- Carries the lower edges of six 3.5-inch drives that stand over a computer's main board; 42 N in all.
- Datum: x from the case's centreline, y from the rear wall, z from the case's lower edge.
- Hangs from a plate with underside at z = 164, by M3 screws from above at (-187, 235), (-187, 292), (5, 235), (5, 299.5).
- The plate's supports leave x = -197 to 11 free at that height.
- Drives: 101.6 high, upper edges bearing at z = 162.4. Lower side holes, 6-32, at x = -9 and every 30 to the left, y = 197.9 and 299.5. Each drive's base is 6.35 right of its holes; thickness 26.1.
- Main board below: top face z = 17.6; keep 35 clear above it. Its tall power plug and stiff leads rise between y = 230 and 267.
- One 2.5-inch drive, M3 holes 76.6 x 61.72, should find a place in the last bay at the left.
- 3,000 a year.

A hanging trough reaches down past the drives and touches nothing below. Its floor lies at z = 58.6, which leaves 40 mm over the board.

I fold it from 1.0 mm DC01 steel, turret punched and powder coated. Lips at the top of both walls carry extruded M3 collars, giving the screws 2 mm of thread.

The drives stand on two ribs across the floor, 1.6 mm high and 172 x 17 mm, under their rear and front holes. That leaves 102.2 mm for a 101.6 mm drive. Slots of 13 x 4 mm take the screws from below. The rear holes lie behind the upper plate, so the floor runs on to y = 185.4 there, with low 20 mm sides.

Between the ribs a window of 162 x 46 mm clears the power plug and its leads. Lanced tabs divide the bays and guide each drive as it goes in. The left wall has four holes for the 2.5-inch drive.

The model, in CadQuery:

```python
"""Drive cradle."""

import cadquery as cq

T, R = 1, 1  # sheet and inside bend radius; the brushed break of its cut edges is left off
PLAY = 0.3  # above and below a drive, and between it and its tabs
COLLAR = 1  # height of an extruded, tapped collar
CAGE_TOP = 165
DRIVE_W, DRIVE_HOLES, DRIVE_BASE = 101.6, 101.6, 6.35  # 3.5-inch drive, SFF-8301: width; 6-32 side holes apart, and from its base
DRIVE_PITCH = 30
DRIVE_X, DRIVE_Y = [-9 - i * DRIVE_PITCH for i in range(6)], (235, 299.5)  # the plate meets a drive's middle and front holes
DRIVE_BOSS, DRIVE_SLOT = (17, 8, 1.6), (13, 4)
GUIDE = (7.5, 9)  # length and width of the lanced tabs between the drives; a drive laid against them meets its slots
GUIDE_X = [x + DRIVE_BASE + PLAY + (T + GUIDE[0]) / 2 for x in DRIVE_X[1:]]
CRADLE_X, CRADLE_Y, CRADLE_LIP = (-182, 0), (224, 312), 10
RAIL_Y = (DRIVE_Y[1] - DRIVE_HOLES, DRIVE_Y[1])  # two ribs under the drives meet their rear and front holes
RAIL, RAIL_R, RAIL_EDGE, RAIL_ARM, RAIL_GUIDE = (172, 17, DRIVE_BOSS[2]), 4, 12.5, 20, 21
LOOM_WINDOW = (162, 46, 3)  # between the rails, over the main board's power plug
CRADLE_FLOOR = CAGE_TOP - T - 2 * DRIVE_BOSS[2] - DRIVE_W - 2 * PLAY
SSD_HOLES, SSD_AT = (76.6, 61.72), (269, 122)  # 2.5-inch drive, SFF-8201, M3: on the left wall, in the last bay
REAR_SCREW = (3, 0.5, 4, 7, 1.4)
PCB_SCREW = (3, 0.5, 6, 5.6, 2.4)
CLEAR = 0.5  # a clearance hole over its screw
UP = (True, True, False)

CRADLE_SEATS = [(-187, 235), (-187, 292), (5, 235), (5, 299.5)]
RAIL_SLOT_SEATS = [(x, y) for x in DRIVE_X for y in RAIL_Y]
RAIL_GUIDE_SEATS = [(x, y) for x in GUIDE_X for y in (RAIL_Y[0] + RAIL_GUIDE, RAIL_Y[1] - RAIL_GUIDE)]

left, middle, top = CRADLE_X[0], sum(CRADLE_X) / 2, CAGE_TOP - T
low = CRADLE_FLOOR - T  # underside of the floor
bend = R + T  # outside bend radius

# Left half of the folded sheet: floor, leg and lip
cradle = (
    cq.Workplane("XZ", origin=(0, CRADLE_Y[1], 0))
    .moveTo(middle, low)
    .lineTo(left + bend, low)
    .tangentArcPoint((-bend, bend))
    .lineTo(left, top - bend)
    .tangentArcPoint((-R, R))
    .lineTo(left - CRADLE_LIP, top - T)
    .lineTo(left - CRADLE_LIP, top)
    .lineTo(left - R, top)
    .tangentArcPoint((bend, -bend))
    .lineTo(left + T, CRADLE_FLOOR + R)
    .tangentArcPoint((R, -R))
    .lineTo(middle, CRADLE_FLOOR)
    .close()
    .extrude(CRADLE_Y[1] - CRADLE_Y[0])
)

# The floor runs on under the rear rail, between low arms
arm_top = CRADLE_FLOOR - T / 2 + RAIL_ARM
rear = (
    cq.Workplane("XZ", origin=(0, CRADLE_Y[0], 0))
    .moveTo(middle, low)
    .lineTo(left + bend, low)
    .tangentArcPoint((-bend, bend))
    .lineTo(left, arm_top)
    .lineTo(left + T, arm_top)
    .lineTo(left + T, CRADLE_FLOOR + R)
    .tangentArcPoint((R, -R))
    .lineTo(middle, CRADLE_FLOOR)
    .close()
    .extrude(CRADLE_Y[0] - (RAIL_Y[0] - RAIL_EDGE))
)
cradle = cradle.union(rear).mirror("YZ", (middle, 0, 0), union=True)

# Loom window
window = (
    cq.Workplane("XY", origin=(middle, sum(RAIL_Y) / 2, low))
    .box(LOOM_WINDOW[0], LOOM_WINDOW[1], T, centered=UP)
    .edges("|Z")
    .fillet(LOOM_WINDOW[2])
)
cradle = cradle.cut(window)

# Embossed rails
length, width, height = RAIL
outline = (
    cq.Sketch()
    .rect(length + 2 * height, width + 2 * height)
    .vertices()
    .fillet(RAIL_R + height)
)
boss = cq.Workplane("XY").placeSketch(outline).extrude(height, taper=45)
for y in RAIL_Y:
    cradle = cradle.union(boss.translate((middle, y, CRADLE_FLOOR)))
    cradle = cradle.cut(boss.translate((middle, y, CRADLE_FLOOR - T)))

# Drive slots through the rails
slots = (
    cq.Workplane("XY", origin=(0, 0, CRADLE_FLOOR))
    .pushPoints(RAIL_SLOT_SEATS)
    .slot2D(*DRIVE_SLOT, angle=90)
    .extrude(DRIVE_BOSS[2])
)
cradle = cradle.cut(slots)

# Tabs cut on three sides, and turned up square at their -x end
openings = (
    cq.Workplane("XY", origin=(0, 0, low))
    .pushPoints(RAIL_GUIDE_SEATS)
    .rect(*GUIDE)
    .extrude(T)
)
tabs = (
    cq.Workplane("XY", origin=(-GUIDE[0] / 2, 0, low))
    .pushPoints(RAIL_GUIDE_SEATS)
    .rect(T, GUIDE[1])
    .extrude(GUIDE[0] + T / 2)
)
cradle = cradle.cut(openings).union(tabs)

# The screw holes of a 2.5-inch drive, in the left leg
ssd_holes = (
    cq.Workplane("YZ", origin=(left, *SSD_AT))
    .rarray(*SSD_HOLES, 2, 2)
    .circle((PCB_SCREW[0] + CLEAR) / 2)
    .extrude(T)
)
cradle = cradle.cut(ssd_holes)

# Extruded, tapped collars in the lips
seats = cq.Workplane("XY", origin=(0, 0, top)).pushPoints(CRADLE_SEATS)
collars = seats.circle((REAR_SCREW[0] + T) / 2).extrude(-(T + COLLAR))
threads = seats.circle(REAR_SCREW[0] / 2).extrude(-(T + COLLAR))
cradle = cradle.union(collars).cut(threads)

result = cradle
```
